- Seals two plastic covers to the flat top of a motor housing, and supports the power lead under its clamp.
- Datum: front edge of the front cover y = 0, y rearward; x = 0 on the centre line; z up from the housing.
- Covers: 24 mm wide, y = 0 to 27 and 27.3 to 57. Rims 1.8 mm wide stop at z = 1. Screw feet of 4.6 mm reach the metal at x = ±9, y = 17 and 43. Rubber bushes for the lead and its cores stand on the gasket in openings of the rims: 10.3 mm wide at y = 0, and 6.5 mm wide where the covers meet, both centred on x = 0.
- Keep open: plug slot 10 x 5 mm at (0, 22); plug hole 7 mm at (6, 35); pin at (-2, 38); earth screw at (-2, 50.5), with its lug lying forward.
- Lead: 7.5 mm jacket under a 5 mm wide steel saddle at y = 7.3. Its roof is at z = 8.6, it is 7.4 mm wide inside, and its feet stand on metal out to x = ±10.
- IP67, oil mist, about 100 °C.
- Yearly: 20,000.

Two covers, one lead and several openings share a single flat, so one NBR moulding saves handling separate strips. Its sheet measures 24 x 57 x 1 mm.

Flat rubber would need much force from two small screws per cover. Each rim instead presses a bead 0.8 mm wide and 0.3 mm high; in the rims' openings the bushes press it. The covers' feet stop on metal when 1.3 mm has become 1.0, a squeeze of 23%. The bead lies 0.6 mm in from the edge, under the rim, and passes inside the screws, so their holes stay outside the seal.

Under the saddle a bed rises to 2.1 mm. That leaves 6.5 mm below the roof for a 7.5 mm jacket, so jacket and bed together are squeezed by 1 mm. Windows beside the bed let the saddle's feet stand on metal. Others pass the plugs, pin and earth lug.

The mould parts at the underside, so no flash crosses the beads.

CAD program (CadQuery, mm):

```python
"""Power gasket. One bead for the power outlet and one for the brake cover, a bed under the lead's clamp, and windows that pass the plugs and the earth lug.

The origin is the middle of the underside, at y = 28.5 from the brief's datum.
Names that end in _AT, and the second figure of those that end in _PLACE, are distances behind the motor's mounting face, which lies 67 in front of that datum.
"""

import math
import cadquery as cq

PHASE_WINDOW, BRAKE_PLUG_PLACE, BRAKE_WINDOW = (10, 5), (6, 102), 7
DOWEL_PLACE = (-2, 105)
EARTH_PLACE = (DOWEL_PLACE[0], 117.5)
PHASE_PLUG_AT = 89
OUTLET_W = 24
OUTLET_R = 1.5
GASKET_SET = 1
FOOT_W = 4.6
BEAD_H, BEAD_W, BEAD_IN = 0.3, 0.8, 0.6  # the gaskets' beads are squeezed 23%
OUTLET_SCREW_X = 9
POWER_AT, POWER_L, POWER_SCREW_AT = 67, 27, 84
COVER_AT = 94.3
COVER_L = 29.7
COVER_SCREW_AT = 110
POWER_LEAD = 7.5
CLAMP_AT = 74.3
CLAMP_W = 5
CLAMP_SPAN = 20
CLAMP_INSIDE = POWER_LEAD - 0.1
BED_H = 2.1

OUTLET_SCREWS = [(side * OUTLET_SCREW_X, at) for at in (POWER_SCREW_AT, COVER_SCREW_AT) for side in (-1, 1)]


def screw_bays(screws, width, height):
    """Round each screw a bay that is open to the side."""
    return (
        cq.Workplane("XY")
        .pushPoints([(x + math.copysign(width, x), y) for x, y in screws])
        .slot2D(3 * width, width)
        .extrude(height)
    )


POWER_SCREWS = [(x, at - POWER_AT - POWER_L / 2) for x, at in OUTLET_SCREWS[:2]]
COVER_SCREWS = [(x, at - COVER_AT - COVER_L / 2) for x, at in OUTLET_SCREWS[2:]]
GASKET_L = COVER_AT + COVER_L - POWER_AT
GASKET_MID = POWER_AT + GASKET_L / 2


def gasket_plate(length, screws, height, inset=0):
    """The gasket's outline, drawn in by the inset all round."""
    return (
        cq.Workplane("XY")
        .rect(OUTLET_W - 2 * inset, length - 2 * inset)
        .extrude(height)
        .edges("|Z")
        .fillet(OUTLET_R - inset)
        .cut(screw_bays(screws, FOOT_W + 0.2 + 2 * inset, height))
    )


def bead(length, screws):
    """Runs under an outlet's rim, inside its screws."""
    return (
        gasket_plate(length, screws, BEAD_H, BEAD_IN)
        .cut(gasket_plate(length, screws, BEAD_H, BEAD_IN + BEAD_W))
        .translate((0, 0, GASKET_SET))
    )


LUG_BARREL = 3.2

gasket = gasket_plate(GASKET_L, [(x, at - GASKET_MID) for x, at in OUTLET_SCREWS], GASKET_SET)
for front, length, screws in ((POWER_AT, POWER_L, POWER_SCREWS), (COVER_AT, COVER_L, COVER_SCREWS)):
    gasket = gasket.union(bead(length, screws).translate((0, front + length / 2 - GASKET_MID, 0)))

bed = (
    cq.Workplane("XY")
    .box(CLAMP_INSIDE - 1, CLAMP_W, BED_H, centered=(True, True, False))
    .translate((0, CLAMP_AT - GASKET_MID, 0))
)
gasket = gasket.union(bed)

datum = cq.Workplane("XY", origin=(0, -GASKET_MID, 0))
phase_window = datum.center(0, PHASE_PLUG_AT).slot2D(*PHASE_WINDOW).extrude(GASKET_SET)
round_windows = datum.pushPoints([BRAKE_PLUG_PLACE, EARTH_PLACE]).circle(BRAKE_WINDOW / 2).extrude(GASKET_SET)
lug_window = (
    datum.center(DOWEL_PLACE[0], (DOWEL_PLACE[1] + EARTH_PLACE[1]) / 2)
    .slot2D(EARTH_PLACE[1] - DOWEL_PLACE[1] + LUG_BARREL + 0.8, LUG_BARREL + 0.8, 90)
    .extrude(GASKET_SET)
)
clamp_windows = (
    datum.center(0, CLAMP_AT)
    .rarray((CLAMP_SPAN + CLAMP_INSIDE) / 2, 1, 2, 1)
    .rect((CLAMP_SPAN - CLAMP_INSIDE) / 2 + 0.3, CLAMP_W + 0.4)
    .extrude(GASKET_SET)
    .edges("|Z")
    .fillet(0.3)
)

result = gasket.cut(phase_window).cut(round_windows).cut(lug_window).cut(clamp_windows)
```
